Please design the large gear of a spur stage that drives a robot's flippers. It turns the hollow input shaft of a 100:1 reducer.

Datum: the outer face of the shaft bearing's inner ring, positive away from the reducer; mm.

- Pinion: hardened steel, module 1.25, 15 teeth, profile shift +0.25, face from −4.7 to +4.3, centres 49.375 apart. Ratio 15:64.
- Shaft: 30 diameter with two flats 27 apart. A circlip sits at +3.8. The inner ring's shoulder is 34.5 across.
- The fixed bearing boss, 48 across with a mouth of 39, reaches +1.
- Screw heads on a 75 circle reach −6.

Torque is at most 2 N m, at up to 1,700 rpm. The gear runs inside a closed hull. Length along the shaft is scarce: the teeth have to run around the bearing, not beyond it. 300 a year.

The bearing boss stands where a plain disc would go, so I dish the gear. Its 8 mm wide teeth run from −4.2 to +3.8, around the boss and 1.8 mm clear of the screw heads. A 69 mm recess leaves a 2 mm web, whose underside passes the boss with 0.8 mm to spare.

Two newton metres at a 40 mm pitch radius is only 50 N on the teeth, so a thin web is enough. Eight 12.5 mm holes lighten it further. Wear against a hardened pinion decides the material: 42CrMo4, turned, hobbed and hardened.

The 64 teeth have a profile shift of −0.25, which balances the pinion's and keeps the given centres.

A 34.5 mm hub bears on the inner ring alone and fills the 3.8 mm up to the circlip. Its bore is broached with two flats, 27.04 mm apart, which carry the torque without a key.

CAD program (build123d, mm):

```python
"""Flipper gear. Dished, so that its teeth run round the input bearing.

z points away from the reducer, as in the brief; the brief's datum lies at z = 20.7.
"""

import math
from build123d import *

FIT = 0.04  # play on the shaft, added to the bore across its round and its flats
BEARINGS = {"686": (6, 13, 5, 8.2), "688": (8, 16, 5, 10.6), "6800": (10, 19, 5, 12.9), "71800": (10, 19, 5, 12.9),
            "6803": (17, 26, 5, 19.9), "6804": (20, 32, 7, 23.8), "6806": (30, 42, 7, 35.2), "3806": (30, 42, 10, 34.5), "3808": (40, 52, 10, 44.5)}
HUB_AF = 27
FLIP_MODULE = 1.25
FLIP_GEAR = 64
FLIP_SHIFT = 0.25
FLIP_TEETH_Z = (16.5, 24.5)
INPUT_BEARING_Z = 10.7
BACKLASH = 0.08
SUB = Mode.SUBTRACT


def circle_of(pcd, count, start=0):
    """Points evenly spaced on a bolt circle."""
    return [polar(pcd / 2, start + k * 360 / count) for k in range(count)]


def polar(radius, degrees):
    return radius * math.cos(math.radians(degrees)), radius * math.sin(math.radians(degrees))


def prism(sketch, z0, z1, plane=Plane.XY, mode=Mode.ADD):
    """Extrudes a sketch between two heights over a plane."""
    extrude(plane.offset(z0) * sketch, amount=z1 - z0, dir=plane.z_dir, mode=mode)


def rectangle(xs, ys, radius=0):
    with BuildSketch() as sketch:
        with Locations((sum(xs) / 2, sum(ys) / 2)):
            Rectangle(xs[1] - xs[0], ys[1] - ys[0])
        if radius:
            fillet(sketch.vertices(), radius)
    return sketch.sketch


def both(half):
    return -half, half


def boss(d, z0, z1, at=((0, 0),), plane=Plane.XY, mode=Mode.ADD):
    with BuildSketch() as sketch:
        with Locations(*at):
            Circle(d / 2)
    prism(sketch.sketch, z0, z1, plane, mode)


def holes(d, z0, z1, at=((0, 0),), plane=Plane.XY):
    boss(d, z0, z1, at, plane, SUB)


def flatted(d, low, high):
    """A circle cut flat at y = low and y = high."""
    with BuildSketch() as sketch:
        Circle(d / 2)
        add(rectangle(both(d), (low, high)), mode=Mode.INTERSECT)
    return sketch.sketch


def gear_outline(module, teeth, shift=0.0):
    """Involute teeth of 20 degrees, one of them on +x."""
    pitch = module * teeth / 2
    pressure = math.radians(20)
    base, tip, root = pitch * math.cos(pressure), pitch + module * (1 + shift), pitch - module * (1.25 - shift)
    foot = max(base, root)

    def half_angle(radius):
        roll = math.acos(min(base / radius, 1))
        at_pitch = math.pi / 2 / teeth + (2 * shift * module * math.tan(pressure) - BACKLASH) / 2 / pitch
        return math.degrees(at_pitch + math.tan(pressure) - pressure - math.tan(roll) + roll)

    with BuildSketch() as sketch:
        with BuildLine():
            for k in range(teeth):
                mid, step = k * 360 / teeth, 360 / teeth
                for side in (-1, 1):
                    ThreePointArc(*[polar(r, mid + side * half_angle(r)) for r in (foot, (foot + tip) / 2, tip)])
                    if foot > root:
                        Line(polar(root, mid + side * half_angle(foot)), polar(foot, mid + side * half_angle(foot)))
                Line(polar(tip, mid - half_angle(tip)), polar(tip, mid + half_angle(tip)))
                Line(polar(root, mid + half_angle(foot)), polar(root, mid + step - half_angle(foot)))
        make_face()
    return sketch.sketch


def flipper_gear_bore():
    return flatted(BEARINGS["3806"][0] + FIT, *both((HUB_AF + FIT) / 2))


(low, high), hub = FLIP_TEETH_Z, INPUT_BEARING_Z + BEARINGS["3806"][2]
with BuildPart() as gear:
    prism(gear_outline(FLIP_MODULE, FLIP_GEAR, -FLIP_SHIFT), low, high)
    holes(69, low, high - 2)
    boss(34.5, hub, high)
    prism(flipper_gear_bore(), hub, high, mode=SUB)
    holes(12.5, low, high, circle_of(52, 8))

result = gear.part
```
